Inside our washer, pumps and valves stand on the left, mains supply and controller on the right. A burst hose must not spray the electrics. Design the partition; it should also brace the rear panel, where users push hoses on with 20 N about 87 mm up.

Datum: chassis top, at the rear panel's inner face, on the line of the fixing holes; x right, distances forward.

- Chassis: 4.5 mm holes 26 and 112 forward, for M4 screws from below.
- Rear panel: 4.5 mm holes 27 and 87 up, for M4 screws from behind. Its own foot, 1.5 thick, lies on the chassis and reaches 15 forward.
- A pump reaches x −19; panel sockets begin at x 9.
- The liquid pump's pressure hose, 5 mm outside, carries 0.6 l/min past the tower's left side to valves in front of it.
- A steel tower, 109 high, stands from 132 to 196 forward. Its upright sheet, x 22.5 to 25.5, carries the partition on; its flanges reach left to x −38.
- Roof: 150 up at its lowest.
- A cable bundle crosses 105 forward, 125 up, in a rubber grommet for a 20 mm hole in 1.5 mm sheet.

Yearly: 1,500.

A flat partition with fixing flanges is a natural sheet part: DC01 steel, laser cut, bent and zinc plated. The grommet sets the thickness at 1.5 mm.

The wall stands between pump and sockets, at x −9, and rises to 148 mm, 2 mm under the roof. At the front it turns right for 40 mm, behind the tower and 5.5 mm past its upright, so only a 6 mm gap is left between the two.

The wall alone does not keep a burst hose off the electrics. A jet from the left can pass straight through that gap, over the tower, which ends 39 mm below the wall's top, or in front of it. The designer of the hoses is therefore asked for a loose outer hose, 8 mm bore and 10 mm outside, over the pressure hose's whole length. The 31 mm² between the two slows 0.6 l/min to 0.3 m/s, so a burst only dribbles out at the ends, on the wet side. Only with this outer hose fitted is the need met. It runs wholly to the left of wall and tower, so the wall needs no hole for it.

The foot and the rear flange, 16 mm each, also turn to the right. Their pressed-in M4 nuts therefore sit on the dry side, and all four screws go in from outside after the wall is in place. Together the two flanges make a gusset: a push on the rear panel runs along the sheet's own plane, where it is stiff.

The foot stops short of both end bends, which leaves each bend free to form. The cable hole is high up, where dripping liquid does not collect.

The model, in build123d:

```python
"""Splash wall. The brief's datum lies at x -21, y 442, z 13; y runs to the rear."""

from build123d import *

FOOT_H = 10
SHEET, THIN = 3, 1.5
FLOOR = FOOT_H + SHEET
BACK_Y = 442
CLINCH = 5.4
BACK_FOOT = 15
SPLASH_X, SPLASH_Y, SPLASH_TOP, GROMMET, GROMMET_HOLE = -30, (316, BACK_Y), 161, (337, 138), 20  # from the tower to the rear panel, and up to the roof
SPLASH_FLANGE, SPLASH_RETURN, SPLASH_NUT_X = 16, 40, SPLASH_X + 9
SPLASH_FEET, SPLASH_TABS = [(SPLASH_NUT_X, y) for y in (330, 416)], [(SPLASH_NUT_X, z) for z in (40, 100)]
UP = (0, 0, 1)
LEFT = (-1, 0, 0)
FORE = (0, -1, 0)


def bore(point, way, d, depth):
    return Solid.make_cylinder(d / 2, depth, Plane(point, z_dir=way))


def strip(points, t, r):
    """The section of sheet t thick, bent to inner radius r along a middle line."""
    with BuildLine(mode=Mode.PRIVATE) as middle:
        FilletPolyline(*points, radius=r + t / 2)
    left, right = (Face(middle.wire().offset_2d(t / 2, side=side)) for side in (Side.LEFT, Side.RIGHT))
    return left + right


def angle(width, foot, height, t):
    """A bent angle: the upright's front lies on y = 0, the foot on z = 0 and toward -y."""
    return extrude(Plane.YZ * strip([(-foot, t / 2), (t / 2, t / 2), (t / 2, height)], t, t), amount=width / 2, both=True, mode=Mode.PRIVATE)


t, (a, b), low = THIN, SPLASH_Y, FLOOR + 2 * THIN
foot = (a + 5, b - BACK_FOOT - 1)
with BuildPart() as wall:
    with BuildSketch(Plane((SPLASH_X, 0, low))) as plan:
        Polygon((SPLASH_RETURN, a), (SPLASH_RETURN, a + t), (0, a + t), (0, b - t), (SPLASH_FLANGE, b - t), (SPLASH_FLANGE, b), (-t, b), (-t, a), align=None)
        fillet(plan.vertices().group_by(Axis.X)[1], t)
        fillet(plan.vertices().group_by(Axis.X)[0], 2 * t)
    extrude(amount=SPLASH_TOP - low)
    add(Location((SPLASH_X, sum(foot) / 2, FLOOR), (0, 0, 90)) * angle(foot[1] - foot[0], SPLASH_FLANGE, SPLASH_FLANGE, t))
    add([bore((SPLASH_X, *GROMMET), LEFT, GROMMET_HOLE, t), *[bore((*p, FLOOR), UP, CLINCH, t) for p in SPLASH_FEET]], mode=Mode.SUBTRACT)
    add([bore((u, b, z), FORE, CLINCH, t) for u, z in SPLASH_TABS], mode=Mode.SUBTRACT)

result = wall.part
```
